Design the beam that joins two road wheels of a tracked robot and rocks with them over rough ground.

Datum is the pivot axis. The beam is welded to a hub tube, 45 mm across, that turns on the pivot. The two wheel axles lie 164 mm ahead of and behind it, at the same height; their welded ends are spigots of 19.8 mm. Two rubber buffers limit the rocking to 6° each way. They press on steel pads, 42 mm square, centred 140 mm ahead and behind, whose undersides lie 30 mm above the datum.

The wheels' hubs begin 55 mm outside the hull's side, and the beam has to stay within that gap. The buffers' axes lie 19 mm inboard of the hubs. On a bump each wheel brings 1,000 N, acting 50 mm outboard of its hub's inner face. A plate ties the axles' outer ends together.

Sand and mud all the time. 200 a year.

Everything that joins this beam is welded and lies in one plane, so a flat plate does the job: 10 mm S355, laser-cut in one pass with its holes.

The outline is a slot shape, 60 mm high and 388 mm long. Its straight top edge lies 30 mm above the pivot and seats both buffer pads. Round the 45.2 mm hub hole the plate swells to 76 mm, which leaves 15 mm of steel above and below the tube. The axle holes are 20 mm, so the spigots drop in and set the wheelbase before welding.

With both wheels on a bump, bending beside the boss is 1,000 × 141 / 6,000 = 24 MPa. The wheels also twist the plate, as they run 72 mm outside its middle. Even if the outer tie plate took nothing, 72 N m would make about 40 MPa. That leaves plenty in hand for the welds. The outer edges are broken by 0.3 mm, so paint holds on them.

The part in CadQuery (millimetres):

```python
"""Bogie arm."""

import cadquery as cq

EDGE_BREAK = 0.3
WHEEL_BORE = 20
BOGIE_SPAN = 328
ARM_T = 10
ARM_H = 60
ARM_BOSS_D = 76
PIVOT_HUB_D = 45

arm = (
    cq.Workplane("XY")
    .slot2D(BOGIE_SPAN + ARM_H, ARM_H)
    .extrude(ARM_T)
    .union(cq.Workplane("XY").circle(ARM_BOSS_D / 2).extrude(ARM_T))
)

# The outer edges of both faces of a plate; where a hand meets them, they are broken before painting.
arm = arm.faces("<Z or >Z").edges().chamfer(EDGE_BREAK)

arm = (
    arm.cut(cq.Workplane("XY").circle(PIVOT_HUB_D / 2 + 0.1).extrude(ARM_T))
    .cut(
        cq.Workplane("XY")
        .pushPoints([(BOGIE_SPAN / 2, 0), (-BOGIE_SPAN / 2, 0)])
        .circle(WHEEL_BORE / 2)
        .extrude(ARM_T)
    )
)

result = arm
```
